The strap of a riding spur pulls on a button at each side of the boot. This part links a button to the spur's band and lets it swing. Two go on each spur, 4,000 a year.

Measured from the axis of the bar it turns on:

- The bar is fixed 3.6 mm steel wire, 2.7 mm off the band's outer face, with both ends closed.
- A notch in the 3.42 mm band behind it is 18.5 mm wide, with its floor 4.6 mm below the axis.
- The button is centred 20 mm up. Its 7 mm neck bears on the outer face, and its 4 mm stem passes through and must finish flush behind.
- The strap pulls with 100 N along the part, up to 5.5 mm off its outer face.
- It must swing from 30° inward to 90° outward and work with mud in the joint.
- The back may touch the boot, so it must be smooth.

Because the bar's ends are closed, the part has to open to go on. A 1.52 mm DC01 strip is folded into an open U, hooked over the wire and squeezed shut. The button then holds both leaves together.

The eye is 4.4 mm inside, 0.8 mm larger than the wire. Its outside radius of 3.72 mm reaches 1 mm into the notch, whose walls guide it. At 16 mm wide it can slide 1.25 mm each way. With its play the eye reaches 4.12 mm, still short of the notch's floor.

The back leaf runs straight off the eye. The outer leaf comes in through a 45° slope and a 1.2 mm crease to lie against it. A 4.1 mm hole opens to 6 mm at the back, so the stem can be spread and dressed flush.

With the pull 5.5 mm off the face, 7 mm from the leaves' middle, they see about 700 / 8.4 = 83 MPa at the hole.

The model, in OpenSCAD:

```openscad
// Hanger.

$fn = 96;

strip_t = 1.52;
hanger_w = 16;
hanger_l = 27.5;
hanger_crown = 1.5;
hanger_corner_r = 1;
eye_r = 2.2;  // inside
eye_slope = 45;
crease_r = 1.2;
leaf_gap = 0.02;  // the button draws the leaves tight together
button_at = 20;
stem_hole_d = 4.1;  // the button's stem is peened and dressed flush in the back leaf
stem_sink_d = 6;
leaves_t = 2 * strip_t + leaf_gap;
hanger_face = leaves_t - eye_r - strip_t;  // the outer leaf's face, from the bar's axis
eps = 0.01;

function arc(centre, r, from, to) =
    let (n = ceil(abs(to - from) * $fn / 360))
    [for (i = [0 : n])
        let (a = from + (to - from) * i / n)
        centre + r * [cos(a), sin(a)]];

// The middle of the strip, moved out from the eye by d: down the back leaf, round the eye,
// through the crease and up the outer leaf.
function hanger_line(d = 0) =
    let (
        eye = eye_r + strip_t / 2,
        crease = crease_r + strip_t / 2,
        ramp = (eye * cos(eye_slope) - crease * (1 - cos(eye_slope)) - hanger_face + strip_t / 2)
            / sin(eye_slope),
        crease_centre = [
            (eye + crease) * sin(eye_slope) + ramp * cos(eye_slope),
            hanger_face - strip_t / 2 + crease
        ]
    )
    concat(
        [[hanger_l + eps, -eye - d]],
        arc([0, 0], eye + d, 270, 90 - eye_slope),
        arc(crease_centre, crease - d, 270 - eye_slope, 270),
        [[hanger_l + eps, hanger_face - strip_t / 2 + d]]
    );

module strip() {
    outside = hanger_line(strip_t / 2);
    inside = hanger_line(-strip_t / 2);
    rotate([90, 0, 90])
        linear_extrude(hanger_w + 2 * eps, center = true)
            polygon(concat(outside, [for (i = [len(inside) - 1 : -1 : 0]) inside[i]]));
}

// A hanger from the front, from under its eye to its crowned top.
module leaf_shape() {
    bottom = -eye_r - 2 * strip_t;
    crown_r = (pow(hanger_w / 2, 2) + pow(hanger_crown, 2)) / (2 * hanger_crown);
    linear_extrude(4 * (eye_r + strip_t), center = true)
        offset(r = hanger_corner_r)
            offset(delta = -hanger_corner_r)
                intersection() {
                    translate([-hanger_w / 2, bottom])
                        square([hanger_w, hanger_l - bottom]);
                    translate([0, hanger_l - crown_r])
                        circle(r = crown_r, $fn = 360);
                }
}

module stem_hole() {
    translate([0, button_at, -eye_r - strip_t - eps]) {
        cylinder(d = stem_hole_d, h = leaves_t + 2 * eps);
        cylinder(r1 = stem_sink_d / 2 + eps, r2 = 0, h = stem_sink_d / 2 + eps);
    }
}

module hanger() {
    difference() {
        intersection() {
            strip();
            leaf_shape();
        }
        stem_hole();
    }
}

hanger();
```
